Where an aileron is let into a drone's wing, the wing's hollow must be closed again. This part does that and holds the aileron's hinges. x is from its inboard end, z from the chord plane.

- It stands upright between two ribs 361 apart, with its rear face 8 ahead of the hinge axis.
- Inner faces of the skins: z −2.6 and 9.3 inboard, −2.5 and 8.6 outboard.
- Four hinges with shanks of 4.5 diameter, bonded in at x 20, 160, 252 and 340, z 2.8. A stalled servo puts 83 N on the four together.
- A closed servo box touches it from x 71 to 142, and a rib from 230 to 233.
- The three bays left are filled with rising foam from behind, after the skins are closed; each needs a way in and a way out for air.
- Build rate: 120 a year.

What is wanted is a long strip with holes in exact places, so it is laser-cut from 3 mm birch plywood.

Its edges stay at least 0.15 inside each skin for epoxy. They are cut square and the upper skin slopes, so the gap there opens to about 0.7 at the front face; the epoxy is thickened to fill it. That gives a strip 361 long, about 11.6 high inboard and 10.8 outboard.

The hinge holes are 4.6, a close fit for the bond, and leave about 3 mm of wood at their narrower side. Even if one shank took the whole 83 N, its bond in the wood would see only 83 / (π × 4.5 × 3) = 2 MPa. The ply holds all four in line while the glue sets.

The foam holes are here because the aileron hides them later. Each of the three bays has a 5 mm fill hole 7 from one end and a 3 mm vent 7 from the other, so the foam travels the whole bay before it shows. The hinge holes open into the same bays and are still empty then, so they are taped shut for the pour. All six keep at least 6 mm of wood to the nearest hinge hole.

CAD program (OpenSCAD, mm):

```openscad
// Aileron web, laid flat: x is from the aircraft's middle, so the inboard end is at 640; y is the height over the chord plane, and z goes through the ply.

$fn = 96;

WING_WALL = 0.93;
GLUE = 0.1;
PLY = 3;
HALF_SPAN = 1250;
JOINT_X = 440;
ROOT_CHORD = 270;
SWEEP = 0.214;
TIP_START = 960;
TIP_ROUND = 97;
TIP_RAKE = 20;
FOIL_X = [0, 0, 0.1, 0.3, 0.6, 1];  // Bezier poles of a surface, in chords
WING_FOIL = [[0.037, 0.086, 0.126, 0.087], [0.04, 0.055, 0.051, 0.025]];  // upper, lower; 13% thick, 2.5% camber
EDGE_HALF = 0.5;  // half the trailing edge's thickness
FILL_HOLE = [6, 5];
VENT_HOLE = [2, 3];
POUR_INSET = 7;
OUTER_RIBS = [540, 637, 870, 1001];
AILERON_HINGE = [228, 2.8];  // the axis lies in the middle of the flap's nose
AILERON_HINGES = [660, 800, 892, 980];  // x of its four hinges
HINGE_D = 4.5;
WEB_AHEAD = 11;
AILERON_SERVO_X = 760;
COVER_X = [-46, 19];

eps = 0.1;

// Point at t.
function bezier(poles, t) =
    len(poles) == 1 ? poles[0]
    : bezier([for (i = [0 : len(poles) - 2]) poles[i] + (poles[i + 1] - poles[i]) * t], t);

// Poles [y, height] of the wing's upper (1) or lower (-1) surface at x.
function wing_foil(x, side) =
    let (
        tip = max(x - TIP_START, 0) / (HALF_SPAN - TIP_START),
        front = SWEEP * max(x - JOINT_X, 0) + TIP_ROUND * pow(tip, 2.3),
        chord = ROOT_CHORD + TIP_RAKE * pow(tip, 4) - front,
        foil = WING_FOIL[side > 0 ? 0 : 1],
        heights = concat([0], foil * (chord + 16 * pow(tip, 4)), [EDGE_HALF])
    )
    [for (i = [0 : len(FOIL_X) - 1]) [front + FOIL_X[i] * chord, heights[i]]];

// Height of the curve at y, by bisection.
function height_at(poles, y, low = 0, high = 1, steps = 30) =
    steps == 0 ? bezier(poles, low)[1]
    : let (t = (low + high) / 2)
      bezier(poles, t)[0] < y ? height_at(poles, y, t, high, steps - 1)
                              : height_at(poles, y, low, t, steps - 1);

function surface_z(x, y, side) = side * height_at(wing_foil(x, side), y);

module holes(xs, d) {
    for (x = xs)
        translate([x, AILERON_HINGE[1], -eps])
            cylinder(d = d, h = PLY + 2 * eps);
}

bond = 1.5 * GLUE;
x0 = OUTER_RIBS[1] + PLY;
x1 = OUTER_RIBS[3];
rib = OUTER_RIBS[2];

// A servo's frame in plan: x from, x to
frame_box = [AILERON_SERVO_X + COVER_X[0] - 3, AILERON_SERVO_X + COVER_X[1] + 3];

// The stretches from start to end between walls
bays = [[x0, frame_box[0]], [frame_box[1], rib], [rib + PLY, x1]];

y = AILERON_HINGE[0] - WEB_AHEAD + PLY;
corners = [
    for (c = [[x0, -1], [x1, -1], [x1, 1], [x0, 1]])
        [c[0], surface_z(c[0], y, c[1]) - c[1] * (WING_WALL + bond)]
];

difference() {
    linear_extrude(height = PLY)
        polygon(corners);
    holes(AILERON_HINGES, HINGE_D + GLUE);
    holes([for (bay = bays) bay[0] + POUR_INSET], FILL_HOLE[1]);
    holes([for (bay = bays) bay[1] - POUR_INSET], VENT_HOLE[1]);
}
```
